All controls of a two-column gas and wash tester sit on this housing front, which also closes the head's flanks. Measure y from its centre and z from its lower edge; it is 335 mm high. Floor and roof plates 230 mm wide fit inside. A stepped wall meets each flank: its rear face is 66 mm behind the front up to z 194, and 101 mm behind above that.

It takes gauges of 50 mm at (±65, 200), M32 regulators at (±65, 126), M8 water fittings at (±32, 255), M7 speed controls at (±98, 70), and seven 13 × 28 mm snap-in switches at z 70, 24 mm apart about the centre. A valve at (0, 260) has a 12.5 mm square root with 2 mm corners and passes on up to 2 N m. A ledge hangs on M4 screws at z 9, y 0 and ±90, with 10 N up to 77 mm out. Drips of water and acetone occur; 200 are made a year.

Front and flanks are one U of 1 mm DC01 steel, laser cut and bent twice. The visible corners are then bends, with no seam to dress. At 232 mm outside, it just takes the 230 mm plates. The flanks are 101 mm deep at the top and cut back to 66 mm below z 194, so their edges follow the stepped wall and can be welded to it.

Every opening is cut in the flat. The gauges get 50.4 mm, the regulators 32.4 mm, and the M8 fittings 8.3 mm. The switches snap into 13 × 28 mm windows, with 11 mm of steel between neighbours.

The valve's hole is a 12.8 mm square with 2 mm corners. In a round hole only the nut's friction would resist the 2 N m; the square holds the valve positively. The ledge adds at most 10 N × 77 mm = 0.8 N m, shared by three screws close to the welded floor. Powder coating follows welding.

The model, in build123d:

```python
"""Control panel. The head's front with its two cheeks.

z = 0 is its lower edge, and x = 0 lies 80 mm behind its front face.
The heights among the constants count from under the tester's feet, 1340 mm below that edge.
"""

from collections import namedtuple
from build123d import *

Thread = namedtuple("Thread", "male d pitch start end")
SHEET = 1.0
Z_SEAM = 1340
Z_SHOULDER = 1535
Z_TOP = 1675
HEAD_H = Z_TOP - Z_SEAM
WING_H = Z_SHOULDER - Z_SEAM
X_FRONT = -80
X_BACKING = -15
X_STEP = 20
HALF_MID = 116
PANEL_PLAY = 0.3
LEDGE_T = 10
LEDGE_Z = 1344
LEDGE_SCREW_Y = (-90, 0, 90)
M4_CLEAR = 4.5
REGULATOR_Y, REGULATOR_Z, GAUGE_Z, GAUGE_D = 65, 1466, 1540, 50
VALVE_Z, WATER_Y, WATER_Z = 1600, 32, 1595
SWITCH_Z, SPEED_Y = 1410, 98
SWITCH_Y = dict(zip(("power", "light", "ultraviolet", "water", "suction", "right vibrator", "left vibrator"), range(-72, 73, 24)))
SWITCH_HOLE = (13, 28)
GAUGE_HOLE, REGULATOR_HOLE, SPEED_HOLE = GAUGE_D + 0.4, 32.4, 7.3
BULKHEAD_THREAD = Thread(True, 8, 1, -10, -1.5)
BULKHEAD_HOLE = BULKHEAD_THREAD.d + PANEL_PLAY
VALVE_SQUARE = 12.5
VALVE_SQUARE_CORNER = 2


def at_x(x):
    """Sketch plane with coordinates y, z; it faces +x."""
    return Plane.YZ.offset(x)


def at_y(y):
    """Sketch plane with coordinates x, z; it faces -y."""
    return Plane.XZ.offset(-y)


def at_z(z):
    """Sketch plane with coordinates x, y; it faces +z."""
    return Plane.XY.offset(z)


def folded(plane, points, t, least_radius=0.8):
    """Section of bent sheet. The points follow one face; the metal lies to their left."""
    path = [Vector(*p) for p in points]
    ways = [(b - a).normalized() for a, b in zip(path, path[1:])]
    lefts = [Vector(-w.Y, w.X) for w in ways]
    mitres = [lefts[0], *((a + b) / (1 + a.dot(b)) for a, b in zip(lefts, lefts[1:])), lefts[-1]]
    other = [p + m * t for p, m in zip(path, mitres)]
    radius = max(t, least_radius)
    with BuildSketch(plane) as sketch:
        Polygon(*[(p.X, p.Y) for p in path + other[::-1]], align=None)
        for k in range(1, len(path) - 1):
            outer, inner = (path[k], other[k]) if ways[k - 1].cross(ways[k]).Z > 0 else (other[k], path[k])
            for corner, r in ((inner, radius), (outer, radius + t)):
                fillet(sketch.vertices().sort_by_distance(corner)[0], r)
    return sketch.sketch


def circles(plane, centres, d):
    with BuildSketch(plane) as sketch:
        with Locations(*centres):
            Circle(d / 2)
    return sketch.sketch


def windows(plane, centres, w, h, r=0):
    with BuildSketch(plane) as sketch:
        with Locations(*centres):
            RectangleRounded(w, h, r) if r else Rectangle(w, h)
    return sketch.sketch


def span(plane, u, v, r=0):
    """A rectangle between two values of each coordinate."""
    return windows(plane, [(sum(u) / 2, sum(v) / 2)], abs(u[1] - u[0]), abs(v[1] - v[0]), r)


CUT = Mode.SUBTRACT

t, y, face = SHEET, HALF_MID, at_x(X_FRONT)
both_sides = lambda across, z: [(s * across, z - Z_SEAM) for s in (-1, 1)]
with BuildPart() as panel:
    extrude(folded(at_z(0), [(X_STEP + t, y), (X_FRONT, y), (X_FRONT, -y), (X_STEP + t, -y)], t), HEAD_H)
    extrude(span(at_y(0), (X_BACKING + t, X_STEP + t), (0, WING_H - t)), y, both=True, mode=CUT)
    extrude(circles(face, both_sides(REGULATOR_Y, GAUGE_Z), GAUGE_HOLE), t, mode=CUT)
    extrude(circles(face, both_sides(REGULATOR_Y, REGULATOR_Z), REGULATOR_HOLE), t, mode=CUT)
    extrude(circles(face, both_sides(WATER_Y, WATER_Z), BULKHEAD_HOLE), t, mode=CUT)
    extrude(circles(face, both_sides(SPEED_Y, SWITCH_Z), SPEED_HOLE), t, mode=CUT)
    extrude(windows(face, [(0, VALVE_Z - Z_SEAM)], VALVE_SQUARE + PANEL_PLAY, VALVE_SQUARE + PANEL_PLAY, VALVE_SQUARE_CORNER), t, mode=CUT)
    extrude(windows(face, [(across, SWITCH_Z - Z_SEAM) for across in SWITCH_Y.values()], *SWITCH_HOLE), t, mode=CUT)
    extrude(circles(face, [(across, LEDGE_Z + LEDGE_T / 2 - Z_SEAM) for across in LEDGE_SCREW_Y], M4_CLEAR), t, mode=CUT)

result = panel.part
```
